Quiet rolling and grip on wet concrete are this piece's job, on the two main wheels of a mobile foam sprayer.

- Wheel: polypropylene. Its rim is 48 mm wide and 183 mm in diameter at the middle, falling by 1° to 182.2 mm at both edges.
- The axle's centre must lie 96 to 97 mm above the floor.
- It must not creep round or walk off the rim, although the rim has no flanges.
- Load: 300 N per wheel, and 1,200 N for a moment off a sill.
- A bracket stands 11 mm from the rim's inner edge.
- It is wetted daily with neutral or mildly alkaline cleaner, at 5 to 40 °C.
- 3,000 a year, two for each sprayer.

A flangeless rim can't hold a stretched-on ring, so the tyre has to bond. I choose a thermoplastic elastomer in a grade that adheres to polypropylene, and mould it directly over the finished rim. The bond covers the whole 48 mm width and needs no lips or keys.

The axle's height sets the outside at 193 mm, which leaves 5 mm of rubber. The outside takes the same 1° fall to both edges as the rim, so the thickness is even all across, and the two mould halves, which meet at the middle, draw off freely. It also makes the tread slightly crowned.

The edges are rounded to 1.5 mm so that they don't start to peel on a sill. The tyre ends flush with the rim and keeps the full 11 mm to the bracket.

The model, in CadQuery:

```python
"""Tyre."""

from math import radians, tan
import cadquery as cq

WHEEL_D = 193
WHEEL_W = 48
DRAFT, TYRE_EDGE = 1, 1.5
RIM_D = 183


def drafted(length):
    """What a moulded diameter gains or loses over a length."""
    return 2 * length * tan(radians(DRAFT))


half = WHEEL_W / 2
tyre = (
    cq.Workplane("XZ")
    .polyline([
        (RIM_D / 2, 0),
        (WHEEL_D / 2, 0),
        ((WHEEL_D - drafted(half)) / 2, half),
        ((RIM_D - drafted(half)) / 2, half),
    ])
    .close()
    .revolve(360, (0, 0, 0), (0, 1, 0))
    .faces(">Z")
    .edges(cq.selectors.RadiusNthSelector(-1))
    .fillet(TYRE_EDGE)
    .mirror("XY", union=True)
)

result = tyre
```
